Forty a year, please, of the horizontal tube at the foot of our largest angklung. It ties three upright poles together, and is what the two hanging sounding tubes strike.

All positions run along the tube from the middle pole's axis, plus to the rear:

- Poles of 6.9 mm stand at -66, 0 and +80, glued in.
- The short sounding tube is 28 mm across and rests with its back at -19. The long one is 34 mm across, with its back at +66. Each has two tines, 6 mm wide, at its front and back, reaching down to 5 mm above this tube's axis. They hang 4.15 mm to the right of the poles.
- From rest each sounding tube must swing 3 mm forward before it strikes.
- A drive plug of 21.6 mm enters the rear end 26 mm deep, and the rear pole must pin it.

Blows reach an estimated 59 N, 18 times a second. It must look and sound traditional.

Tradition and sound both ask for bamboo. I use a culm 28 mm across with a 3 mm wall; its 22 mm bore takes the plug with 0.4 mm for glue.

It is sawn 180 mm long, from -82 to +98. The rear pole is then 18 mm from the end, well within the plug's 26 mm. The pole holes are 7 mm, through both walls, which leaves 0.1 mm for glue. Each is countersunk to 9 mm on top.

Two slits are milled through the upper wall only, 4.15 mm right of centre. Each is its sounding tube's diameter plus 3 mm: 31 mm long from -50 to -19, and 37 mm from +29 to +66. At rest the rear tine leans on the slit's end. The 8 mm width leaves 1 mm on each side of a tine.

The tines are as round outside as their sounding tubes, so a 59 N blow lands on a line through the 3 mm wall, not on a tine's full width. With 1 GPa for bamboo across the grain and the smaller radius of 14 mm, that line flattens to 1.2 mm and presses with up to 21 MPa. The slit's end takes it along the grain, where bamboo bears about 50 MPa. At least 9 mm of wood is left between any slit and countersink.

The model, in build123d:

```python
"""Base tube large."""

from functools import cache
from build123d import *

BASE_TUBE_D, LONG_TUBE_D, SHORT_TUBE_D, CULM_WALL = (28, 26, 24), (34, 31, 28), (28, 25, 23), 3
BASE_TUBE_FRONT, BASE_TUBE_BACK = -82, 98
FRONT_POLE, REAR_POLE = -66, 80
LONG_BACK, SHORT_BACK = 66, -19  # the backs of the sounding tubes
POLE_HOLE, POLE_SINK, GLUE_GAP = 7, 9, 0.1
POLE_D = POLE_HOLE - GLUE_GAP
CROSS_T = 3
SADDLE_DEPTH = 0.8
CROSS_X = POLE_D / 2 - SADDLE_DEPTH + CROSS_T / 2  # the crosspieces on the poles, the sounding tubes that hang from them and the slits lie in this plane, so that each tube hangs plumb
SLIT_W, SLIT_R, TINE_PLAY = 8, 1.5, 3


def tube_y(d, long):
    return (LONG_BACK if long else SHORT_BACK) - d / 2


def slits(size):
    """Middle and length of the two slits. At rest the rear tine leans on its end."""
    tubes = ((SHORT_TUBE_D[size], False), (LONG_TUBE_D[size], True))
    return [(tube_y(d, long) - TINE_PLAY / 2, d + TINE_PLAY) for d, long in tubes]


@cache
def make_base_tube(size):
    d = BASE_TUBE_D[size]
    with BuildPart() as tube:
        with BuildSketch(Plane.XZ.offset(-BASE_TUBE_FRONT)):
            Circle(d / 2)
            Circle(d / 2 - CULM_WALL, mode=Mode.SUBTRACT)
        extrude(amount=BASE_TUBE_FRONT - BASE_TUBE_BACK)
        with Locations(*[(0, y, d / 2) for y in (FRONT_POLE, 0, REAR_POLE)]):
            CounterSinkHole(POLE_HOLE / 2, POLE_SINK / 2, d, 90)
        with BuildSketch():
            for y, length in slits(size):
                with Locations((CROSS_X, y)):
                    RectangleRounded(SLIT_W, length, SLIT_R)
        extrude(amount=d / 2, mode=Mode.SUBTRACT)
    return tube.part


result = make_base_tube(0)
```
